- Insulates the welded links on one end of a battery pack; each pack has two ends. Datum: middle of the pack's end, seen from outside; x along it to the right, y down.
- Links cover ±63 by ±14.25, 0.2 thick, with up to 25.2 V between them.
- The cell holder leaves a channel 33 wide for links and insulation.
- Ribs of the housing stand 1.2 from the cells' ends.
- Leads are soldered to the links after insulating, at x -58.5, -29.25, 9.75 and 48.75, y 6. The other end has the same pattern turned by 180° about the vertical.
- Heat from soldering, vibration, no water.
- 40,000 a year.

Fish paper stands the heat of a soldering iron and the rub of a rib, where thin plastic film would melt or wear through. At 0.5 mm, with the 0.2 mm links, it leaves 0.5 mm to the housing's ribs.

The sheet is 134 x 32 mm. That overlaps the links by 4 mm at the ends and 1.75 mm along the sides, and drops into the 33 mm channel, which aligns it crosswise. The channel is open at its ends, so lengthwise the sheet is set by eye, by the link at the end of the row: that is 9 mm wide, and still fills its 7 mm hole with the sheet 1 mm off. An adhesive back holds it, so there is nothing to fasten.

Four 7 mm holes let the iron and the leads reach the links. All else of the links stays covered while someone works on a live pack. Along each side of the sheet a strip of the cells' ends 0.5 mm wide still shows, or 1 mm on one side if the sheet lies against the other. At the ends of the row the outermost cells reach 0.7 mm past the sheet, or 1.7 mm at one end with the sheet 1 mm off. Keep loose strands of wire away from all of these.

Because the two ends' patterns are the same turned half round, one blank serves both. It is a flat outline with round holes and 2 mm corners, so a steel-rule die cuts it in one stroke.

The model, in CadQuery:

```python
"""Pack insulator. Self-adhesive fish paper over the links of one end, here the rear one.

X and Y are those of the brief. Z points into the pack: Z = 0 is the outer face, and the adhesive is on the face at Z = 0.5.
"""

import cadquery as cq

CELL_PITCH = 19.5
PAPER_SIZE, PAPER_T, PAPER_HOLE, SOLDER_DROP = (134, 32), 0.5, 7, 6  # fish paper over the links; the leads are soldered on through its holes
TAPS_X = [max(-3, min(3, k - 3.5)) * CELL_PITCH for k in range(8)]  # from minus to plus, at the rear and the front in turn
PAPER_HOLES = [(x, SOLDER_DROP) for x in TAPS_X[::2]]

paper = (
    cq.Workplane("XY")
    .box(*PAPER_SIZE, PAPER_T, centered=(True, True, False))
    .edges("|Z")
    .fillet(2)
    .faces(">Z")
    .workplane(origin=(0, 0, PAPER_T))
    .pushPoints(PAPER_HOLES)
    .hole(PAPER_HOLE)
)

result = paper
```
